Carries the switching mechanism of a circuit breaker on an insulating deck.

- Datum: deck surface, centreline, directly under the handle's pivot. Positions are (along, up); plus is toward the line end.
- Handle yoke, 40.2 wide outside, swings between the frame's sides on two studs with 3 mm tails at (0, 8.5). Springs press it down with up to 344 N.
- Latch: the same studs at (-26.6, 7.5).
- Cradle pin, 4 mm, through both sides at (10.6, 5.5).
- Reset lever pin, 4 mm, at (-18.5, 15), only in the left side seen from the load end.
- Trip bar, 4.4 mm, turns at (-31, 18.5) and drops in from above.
- A 7 mm pin head on the yoke's outer face, in line with the frame's side, must stop at (-14.9, 26.8) when moving toward the load end.
- The tripped cradle lands on the frame on the centreline at +20.
- From the deck rise two guides, within 3.5 of centre at +13 to +17, a 7 mm boss at +39.4, and a rib right across from +37.4 to +41.4. Links pass down 15 off centre, from -12.5 to +6.
- Moving parts come down close to the deck: the cradle and upper links, within 2.6 of centre, to 0.4 above it between -24 and +14; the main springs' eyes, 7.7 to 9.7 off centre, to 0.7 near +2; two tabs of the yoke, 13 to 20 off centre, which slope from 2.1 at +13 down to 0.4 at +18.
- Deck screws, 2.9 mm: 15 off centre, at -33.2 and +33.3. Another pair, driven later, has its 5.5 mm heads on the deck itself, 15 off centre at -18.6.

Two side plates that must stay in line suggest one U of sheet: 1.5 mm DC01 from a progressive die, zinc plated. The load is light. Each stud bears 172 N on 3.1 × 1.5, about 37 MPa.

The sides stand 40.6 apart inside, 0.2 clear of the yoke on each side. They join the floor only at the two screw feet and at a short web under the cradle pin. Elsewhere their lower edge is 2.8 above the deck. The web ends at +13.8, where the yoke's tabs are still 1.8 above the deck and so 0.3 above the sheet.

Between the feet the floor is a strip 14.8 wide, so the spring eyes, 0.35 clear of it, and the links pass outside it. A 7.6 wide window lets the cradle, its guides and the upper links through and ends at +17.5. Behind it the strip is whole, and the tripped cradle lands there. The rear edge stops 0.2 short of the rib and is scalloped round the boss.

Each side rises to a horn whose upright edge, at -18.4, stops the 7 mm pin head. An open notch takes the trip bar. The cradle pin's holes lie about 1 mm above the bends, so they are drilled in line after forming.

The model, in OpenSCAD:

```openscad
// Frame. The brief's datum lies at x = 0, y = -6, z = 51.5; plus y is toward the line end, z is up.

$fn = 96;

PITCH = 30;
PARTITIONS = [-PITCH / 2, PITCH / 2];
DECK = 51.5;
FRAME_SCREWS = [for (x = PARTITIONS) [x, -39.2]];
TIE_SCREWS = [for (x = PARTITIONS) [x, 27.3]];  // the rear pair goes on into the base
STRAP_SCREW = [0, 33.4];
SHEET = 1.5;
BEND = 1;
PIN_D = 4;
SMALL_PIN_D = 3;
FRAME_X = 21.8;
FRAME_TOP = 80;
// Side view positions: (y, z)
PIVOT = [-6, 60];
CRADLE = [4.6, 57];
LATCH = [-32.6, 59];
TRIP_BAR = [-37, 70];
LEVER = [-24.5, 66.5];
LEAN = 16;
OVERTRAVEL = 3;
RESET_ON_YOKE = [-7.9, 22.2];
YOKE_PIN_HEAD = 7;
eps = 0.01;

function turned(point, angle, about = [0, 0]) =
    let (d = point - about)
    about + [d.x * cos(angle) - d.y * sin(angle), d.x * sin(angle) + d.y * cos(angle)];

function heading(v) = atan2(v.y, v.x);

// The handle's turn when its reset pin lies on the cradle, with the cradle so far up.
function resting(angle) =
    let (reach = RESET_PIN.x - turned(PIVOT, angle, CRADLE).x)
    heading(RESET_PIN - PIVOT) + angle - acos(reach / norm(RESET_ON_YOKE));

RESET_PIN = PIVOT + turned(RESET_ON_YOKE, LEAN);
RESET = -resting(-OVERTRAVEL);
PIN_AT_RESET = turned(RESET_PIN, RESET, PIVOT);

function unit(v) = v / norm(v);

// The points of a corner p between a and b, rounded to radius r.
function rounded(a, p, b, r, steps = 24) =
    let (
        u = unit(a - p),
        v = unit(b - p),
        half = acos(u * v) / 2,
        centre = p + unit(u + v) * r / sin(half),
        start = heading(p + u * r / tan(half) - centre),
        end = heading(p + v * r / tan(half) - centre),
        sweep = (end - start + 540) % 360 - 180
    )
    [for (i = [0 : steps])
        let (t = start + sweep * i / steps)
        centre + r * [cos(t), sin(t)]];

// A face from corners [u, v] or [u, v, radius].
module outline(corners) {
    n = len(corners);
    function at(i) = [corners[i % n][0], corners[i % n][1]];
    polygon([for (i = [0 : n - 1])
        each len(corners[i]) > 2
            ? rounded(at(i + n - 1), at(i), at(i + 1), corners[i][2])
            : [at(i)]]);
}

// A side view (y, z) extruded between two levels of x.
module sideways(start, end) {
    rotate([90, 0, 90])
        translate([0, 0, start])
            linear_extrude(end - start)
                children();
}

module block(us, vs, levels) {
    translate([us[0], vs[0], levels[0]])
        cube([us[1] - us[0], vs[1] - vs[0], levels[1] - levels[0]]);
}

module deck_holes(places, d) {
    for (place = places)
        translate([place.x, place.y, DECK - eps])
            cylinder(d = d, h = SHEET + 2 * eps);
}

module pin_holes(places, d, start = -PITCH, end = PITCH) {
    sideways(start, end)
        for (place = places)
            translate(place)
                circle(d = d);
}

// A channel's end view, with its walls running on past the top.
module channel() {
    module bend(half, bottom, top, r) {
        offset(r) offset(delta = -r)
            translate([-half, bottom])
                square([2 * half, top - bottom]);
    }
    difference() {
        bend(FRAME_X, DECK, FRAME_TOP + 10, BEND + SHEET);
        bend(FRAME_X - SHEET, DECK + SHEET, FRAME_TOP + 20, BEND);
    }
}

low = DECK + SHEET + BEND + 0.3;
horn = PIN_AT_RESET.x - YOKE_PIN_HEAD / 2;
sill = TRIP_BAR.y + 1.2;
front = FRAME_SCREWS[0].y - 3.9;
toe = FRAME_SCREWS[0].y + 3.9;
heel = TIE_SCREWS[0].y - 3.9;
rear = TIE_SCREWS[0].y + 3.9;
under = DECK - eps;

difference() {
    union() {
        intersection() {
            rotate([90, 0, 0])
                linear_extrude(130, center = true)
                    channel();
            sideways(-PITCH, PITCH)
                outline([
                    [front, under], [toe, under], [toe, low], [1, low], [1, under],
                    [7.8, under], [7.8, low], [heel, low], [heel, under], [rear, under],
                    [rear, 59, 3], [8, 69.8, 5], [horn, 69.8, 1], [horn, FRAME_TOP, 0.8],
                    [-28.5, FRAME_TOP, 1], [-32.5, sill, 1], [front, sill, 0.8]
                ]);
        }
        block([-7.4, 7.4], [toe - eps, heel + eps], [DECK, DECK + SHEET]);
    }

    // the tripped cradle lands behind this window
    block([-3.8, 3.8], [toe, 11.5], [DECK - eps, DECK + SHEET + eps]);
    deck_holes([STRAP_SCREW], 7.8);
    sideways(-PITCH, PITCH)
        hull()
            for (z = [0, 5])
                translate(TRIP_BAR + [0, z])
                    circle(2.3);
    pin_holes([PIVOT, LATCH], SMALL_PIN_D + 0.1);
    pin_holes([CRADLE], PIN_D + 0.1);
    pin_holes([LEVER], PIN_D + 0.1, -PITCH, 0);
    deck_holes(concat(FRAME_SCREWS, TIE_SCREWS), 3.2);
}
```
